A survey drone's tail plugs onto its two booms for transport, and this part makes the plug on each side. From the joint face, forward is the boom's socket: a 20 mm bore 81 mm deep, with an M5 thumb screw that enters from above 19 mm in. Aft is the tail: its root shell offers a bonding bore 18.2 mm across and 22 mm long, which opens into the hollow root, and its 1.5 mm front spar stands 84.8 mm behind the joint with an 8.2 mm hole on the same axis. In a pull-up each side passes 60 N from spar to boom. It is plugged and unplugged at every outing, sometimes wet; 80 a year.

The root shell alone should not carry the tail, so the spigot runs through it to the metal spar. Everything is round about one axis, which makes it a turned part.

The front 80 mm is 19.94 mm across, a sliding fit in the 20 mm socket, with a chamfer to lead it in. A 15 mm bore takes out weight and leaves a 2.5 mm wall there. An 18 mm shank, 20 mm long, is bonded in the root; the bore runs 16 mm into it and leaves 1.5 mm. Behind it the part tapers from 12 to 8 mm, and the tip passes through the spar.

The weakest section is the 12 mm neck behind the shank: 60 N × 65 mm = 3.9 N m, or 23 MPa. In 7075-T6 that leaves ample margin for rough handling.

A 5.2 mm hole on one side, 19 mm from the joint, takes the thumb screw, which locks the tail lengthwise and against turning. Anodising protects the sliding surface.

The model, in build123d:

```python
"""Tail spigot. z runs forward from the joint face, and y points up. The lock screw seats on the socket, and stands right through the spigot's wall."""

from build123d import *

BOOM_END = 876
SPIGOT_D, SPIGOT_DEEP, SPIGOT_SHANK, SPIGOT_BOND, TAIL_LOCK_Y = 20, 80, 18, 20, BOOM_END - 19
TAIL_Y = 925
TAIL_SPAR = (35, 1.5)
SPIGOT_TIP = 8
MIN = (Align.CENTER, Align.CENTER, Align.MIN)
SUB = Mode.SUBTRACT


def mid(plate):
    return plate[0] + plate[1] / 2


def turned(*profile):
    """A solid of revolution about z from its (radius, z) outline."""
    with BuildPart() as part:
        with BuildSketch(Plane.XZ):
            Polygon(*profile, align=None)
        revolve(axis=Axis.Z)
    return part.part


def facing(at, way, x=None):
    return (Plane(at, x_dir=x, z_dir=way) if x else Plane(at, z_dir=way)).location


Y = Vector(0, 1, 0)
LOCK_Z = BOOM_END - TAIL_LOCK_Y
SPIGOT_R, SPIGOT_BORE, SPIGOT_FLOOR, SPIGOT_END = SPIGOT_D / 2 - 0.03, 15, 4 - SPIGOT_BOND, BOOM_END - TAIL_Y - mid(TAIL_SPAR) - 4
SPIGOT = [(0, SPIGOT_END), (SPIGOT_TIP / 2 - 0.5, SPIGOT_END), (SPIGOT_TIP / 2, SPIGOT_END + 0.5), (SPIGOT_TIP / 2, SPIGOT_END + 9), (6, -SPIGOT_BOND), (SPIGOT_SHANK / 2, -SPIGOT_BOND),
          (SPIGOT_SHANK / 2, 0), (SPIGOT_R, 0), (SPIGOT_R, SPIGOT_DEEP - 1), (SPIGOT_R - 1, SPIGOT_DEEP), (SPIGOT_BORE / 2, SPIGOT_DEEP), (SPIGOT_BORE / 2, SPIGOT_FLOOR), (0, SPIGOT_FLOOR)]
LOCK_PIN_HOLE = 5.2

with BuildPart() as spigot:
    add(turned(*SPIGOT))
    with Locations(facing((0, 0, LOCK_Z), Y)):
        Cylinder(LOCK_PIN_HOLE / 2, 20, align=MIN, mode=SUB)

result = spigot.part
```
